An acetal idler wheel, 96 mm wide, tensions each track of a solar panel washer and turns on a fixed axle, exposed to spray and up to 70 °C. Measured from the wheel's inner face, its two bearings (12 x 28 x 8) fill 10 to 18 and 78 to 86 mm; the axle slides in 12.3 mm slots in the hull wall, at -12 to -7, and in an outer plate, at 102 to 110; and an M5 tension rod at right angles to it holds each end, at -20 and 118. The belt pulls the wheel along the rods with up to 600 N. The maker builds 600 such axles a year.

Each bearing passes 300 N to the axle, about 35 mm from the nearest rod. That makes 10.6 N m at most, and a 12 mm bar sees 63 MPa. Stainless 303 bears this, turns well and stands the wet, so the axle's ends can keep the bearings' bore size.

Between the bearings a 14 mm collar sets their distance, and a circlip in an 11.5 mm groove holds each from outside. I leave 0.2 mm of play at every circlip and at both ends of the collar. The bearings' seats span 76 mm of acetal, which grows about 0.35 mm more than the steel in the sun, and the play takes that up.

The bearing seats are 0.02 mm under size, so the rings go on by hand.

Each end runs 7 mm past its rod and is cross-drilled and tapped M5, so the rod screws straight into the axle. The inner end has a 0.8 mm chamfer to find its slot. The length comes to 152 mm.

The model, in build123d:

```python
"""Idler axle."""

from build123d import *

HULL_W = 294
WALL_T = 5
SIDE_Y = HULL_W / 2
INNER_Y = SIDE_Y - WALL_T
TRACK_Y = 202
WHEEL_W = 96
WHEEL_Y = TRACK_Y - WHEEL_W / 2  # inner face of wheels, idlers and rollers
IDLER_DISH = 10
AXLE_NOSE = 0.8
PLATE_T, PLATE_Y = 8, 256
ROD_OFF = 8
END_BEARING = (12, 28, 8, 17.1)
SLIDE = 0.02
END_PLAY = 0.2
CLIP_GROOVE = {10: (9.6, 1.1), 12: (11.5, 1.1), 20: (19, 1.3)}  # DIN 471: diameter and width, by shaft
LEAD = 0.5  # lead-in chamfer of seats and shaft ends
X, Y, Z = Vector(1, 0, 0), Vector(0, 1, 0), Vector(0, 0, 1)
DOWN = (Align.CENTER, Align.CENTER, Align.MAX)


def at(x, y, z, axis=Z, across=None):
    """A place whose own z points along axis."""
    return Location(Plane((x, y, z), x_dir=across or (Y if abs(axis.X) > 0.9 else X), z_dir=axis))


def rounded(*corners):
    """A sketch through corners (u, v) or (u, v, radius)."""
    with BuildSketch() as sketch:
        with BuildLine():
            Polyline(*[c[:2] for c in corners], close=True)
        make_face()
        for u, v, radius in (c for c in corners if len(c) > 2):
            fillet(sketch.vertices().sort_by_distance((u, v, 0))[0], radius)
    face = sketch.sketch.face()
    return face if face.normal_at().Z > 0 else -face


def chamfered(*corners):
    """The points (r, z) of a turned profile; a third number is the chamfer at that corner."""
    points = []
    for k, c in enumerate(corners):
        here = Vector(c[:2])
        ends = [here + (Vector(o[:2]) - here).normalized() * c[2] for o in (corners[k - 1], corners[(k + 1) % len(corners)])] if len(c) > 2 else [here]
        points += [(round(e.X, 3), round(e.Y, 3)) for e in ends]
    return points


def turn(*corners):
    """Feature: a profile revolved about z."""
    revolve(Plane.XZ * rounded(*corners), Axis.Z)


def drill(d, depth, *places):
    """Feature: flat-bottomed holes that go down from places."""
    with Locations(*places or [(0, 0, 0)]):
        Cylinder(d / 2, depth, align=DOWN, mode=Mode.SUBTRACT)


def clip_grooves(d, z0, z1):
    """Where the two circlip grooves begin that hold a hub between z0 and z1."""
    return z0 - END_PLAY - CLIP_GROOVE[d][1], z1 + END_PLAY


def clip_groove(d, z):
    """The corners of a circlip groove in a turned profile."""
    r, (floor, width) = (d - SLIDE) / 2, CLIP_GROOVE[d]
    return (r, z), (floor / 2, z), (floor / 2, z + width), (r, z + width)


def axle_profile(z0, z1, bearing, collar_d, inset):
    """A fixed axle with a collar between the two bearings and a circlip outside each; z = 0 is the wheel's inner face."""
    d, c0 = bearing[0], inset + bearing[2] + END_PLAY
    r, c1, (g0, g1) = (d - SLIDE) / 2, WHEEL_W - c0, clip_grooves(d, inset, WHEEL_W - inset)
    return chamfered((0, z0), (r, z0, AXLE_NOSE), *clip_groove(d, g0), (r, c0), (collar_d / 2, c0), (collar_d / 2, c1), (r, c1), *clip_groove(d, g1), (r, z1, LEAD), (0, z1))


ROD_ZS = (INNER_Y - ROD_OFF - WHEEL_Y, PLATE_Y + PLATE_T + ROD_OFF - WHEEL_Y)
IDLER_COLLAR_D = 14
IDLER_AXLE_PROFILE = axle_profile(ROD_ZS[0] - 7, ROD_ZS[1] + 7, END_BEARING, IDLER_COLLAR_D, IDLER_DISH)

with BuildPart() as axle:
    turn(*IDLER_AXLE_PROFILE)
    drill(5, 2 * END_BEARING[0], *[at(END_BEARING[0], 0, z, X) for z in ROD_ZS])  # tapped M5 for the tension rods

result = axle.part
```
